- Job: one of four uprights between the floor pads and the top plate of a robot's steel stand.
- Datum: floor level at the stand's centre. The pad's top is at 12 mm and the plate's underside at 230 mm. The upright's axis is at 164, 164 mm.
- The plate is 424 mm square. After the stand is joined, an M16 thread is cut right through it at 170, 170 mm, and drill and tap come out up to 30 mm below.
- The pad is 150 mm square about 190, 190 mm. Its floor anchor at 235, 235 mm needs 40 mm of free radius for a socket.
- Load when the drives brake at peak torque: 10 kN up or down, with 2.7 kN sideways. The plate may then shift by 0.03 mm at most. A hit on an end stop may bring five times the side load, and must not bend anything for good.
- Workshop floor with oil and scale.
- 1,600 a year.

Stiffness decides here, not strength. With both ends held, an 80 × 80 × 4 mm square tube 218 mm long shifts by 2,700 × 218³ / (12 × 210,000 × 1.11 × 10⁶) = 0.010 mm in bending, and by 2,700 × 218 / (80,000 × 600) = 0.012 mm in shear. A 50 mm tube of the same wall would shift by 0.07 mm, twice what is allowed. The stress is about 20 MPa, and about 80 MPa at the corners in an end stop's blow along the diagonal.

A tube also solves the thread above it. The M16 hole lies 6 mm off the leg's axis each way, well inside the 72 mm opening, so drill and tap run out into air.

The outer corner stays 47 mm from the anchor's centre, which leaves the socket its room.

S235 tube is stock and welds readily to plate and pad. Each leg is one length with two square saw cuts and no holes, and is painted after welding.

The part in CadQuery (millimetres):

```python
"""Stand leg, upright along z. The origin is on its axis at the lower end, which is at 164, 164, 12 mm from the brief's datum."""

import cadquery as cq

STAND_H = 250
STAND_T = 20
LEG = 80
LEG_WALL = 4
PAD_T = 12
LEG_L = STAND_H - STAND_T - PAD_T

leg = cq.Workplane("XY").rect(LEG, LEG).extrude(LEG_L).edges("|Z").fillet(2 * LEG_WALL)
bore = (
    cq.Workplane("XY")
    .rect(LEG - 2 * LEG_WALL, LEG - 2 * LEG_WALL)
    .extrude(LEG_L)
    .edges("|Z")
    .fillet(LEG_WALL)
)

result = leg.cut(bore)
```
